Between the front and rear limbs of an amphibious robot, the flank of the flooded frame needs a cover that lets water through but keeps stones off the leads. Two decks, 3 mm thick, lie above and below with 83 mm between their faces. Each has two M3 clearance holes, 96 mm apart and 17 mm in from its outer edge. Measured from midway between the holes, that edge runs straight for 108 mm forward and 76 mm to the rear. The cover also helps to keep the decks from shifting against each other. It meets salt water, sand and knocks from stones, with no steady load. The yearly need is ten.

A lattice meets both wishes: it drains freely, and its slanting bars brace the decks. The panel is 150 mm long, 3 mm thick and as high as the gap, 83 mm. Its 33 square openings stand on their corners, 9.1 mm wide with 5 mm bars between them, so larger stones stay out. A solid rim remains all round.

Four lugs reach 22 mm inward, to bring their 4 mm holes under the decks' screws at 17 mm. Each lug is 12 mm wide and 7 mm high, which leaves 4 mm beside the hole for a melted-in brass insert. Screws then go in from above and below, with no nut to hold inside the frame.

I print it in PETG with the outer face on the bed. The lugs grow straight up and need no support, and the visible side comes out flat.

CAD program (CadQuery, mm):

```python
"""Side panel. A lattice between the decks; its outer face is z = 0 and its lugs point to +z."""

import math
import cadquery as cq

INSERT_HOLE = 4
DECK_OUT = 116
LOWER_DECK_TOP = 24
UPPER_DECK_UNDER = 107
GRID_X = (67, 83, 99)
PANEL_LENGTH = 150
PANEL_T = 3
PANEL_SCREWS = (-48, 48)
PANEL_CELL = 20
PANEL_BAR = 5
LUG_W, LUG_T = 12, 7  # printed lugs with an insert

high, reach = UPPER_DECK_UNDER - LOWER_DECK_TOP, DECK_OUT - GRID_X[-1]
panel = (
    cq.Workplane("XY")
    .box(PANEL_LENGTH, high, PANEL_T, centered=(True, True, False))
    .edges("|Z")
    .fillet(3)
)

opening = PANEL_CELL / math.sqrt(2) - PANEL_BAR
cell = (
    cq.Workplane("XY")
    .rect(opening, opening)
    .extrude(PANEL_T)
    .edges("|Z")
    .fillet(1)
    .rotate((0, 0, 0), (0, 0, 1), 45)
    .val()
)
for columns, rows in ((7, 3), (6, 2)):
    panel = panel.cut(
        cq.Workplane("XY")
        .rarray(PANEL_CELL, PANEL_CELL, columns, rows)
        .eachpoint(lambda loc: cell.moved(loc))
    )

lugs = (
    cq.Workplane("XY")
    .pushPoints([(x, way * (high - LUG_T) / 2) for x in PANEL_SCREWS for way in (1, -1)])
    .box(LUG_W, LUG_T, reach + 5, centered=(True, True, False))
)
insert_holes = (
    cq.Workplane("XZ")
    .pushPoints([(x, reach) for x in PANEL_SCREWS])
    .circle(INSERT_HOLE / 2)
    .extrude(high, both=True)
)

result = panel.union(lugs).cut(insert_holes)
```
